Three silicone-covered motor leads, each about 3 mm across and lying 1.7 mm from a common centre, leave a drone's dry electronics pod through a hole in its 2.5 mm cast floor, which tapers from 7.8 mm at the underside to 7.6 mm on the pod's side. Below it they pass a slot of 8 x 9.6 mm in the motor's cast skirt, about 2.3 mm thick, which slopes from 0.5 to 2.5 mm below the floor across the slot; it is wet, warm and shaking there. The part to be designed guards the leads from the metal edges and keeps spray out of the pod; it goes in from the pod's side, and 80,000 are made a year.

It has to seal against metal and round a bundle at once, and stand a motor's heat. Moulded silicone does this without glue on the metal.

The bundle is about 6.4 mm across, so a 6 mm bore grips it. But three round leads leave about 7 mm² of the bore open between them, and the bush alone doesn't keep spray out: once the leads are through, these gaps must be filled with neutral-cure silicone sealant. The body is 7.9 mm across for the hole's 7.6 to 7.8 mm, a light press that also passes the slot below.

A flange 9.8 mm across and 1.5 mm thick rests on the pod's floor and stops the bush from dropping through. From there the body runs 8 mm down: 2.5 mm through the floor and 5.5 mm beyond it. This covers the floor's edges and the slot's. On the outer side the slot's lower edge lies 4.7 mm below the floor, and a lead runs about 1 mm from it; a 6 mm body would end 1.2 mm short and leave this edge bare. With 8 mm, the body's full width reaches 4.9 mm below the floor, 0.2 mm past the edge. The last 0.6 mm tapers to 6.8 mm so that it finds the hole.

The model, in CadQuery:

```python
"""Motor lead bush. z = 0 is the pod's floor, under the flange, and z points down through the hole."""

import cadquery as cq

PHASE_SEAT = 7.8

seat = PHASE_SEAT
bore = 6
grip = 8  # full width to 7.4, past the slot's lowest edge at 7.2

result = (
    cq.Workplane("XZ")
    .polyline([
        (bore / 2, -1.5),
        (seat / 2 + 1, -1.5),
        (seat / 2 + 1, 0),
        (seat / 2 + 0.05, 0),
        (seat / 2 + 0.05, grip - 0.6),
        (seat / 2 - 0.5, grip),
        (bore / 2, grip),
    ])
    .close()
    .revolve(360, (0, 0, 0), (0, 1, 0))
)
```
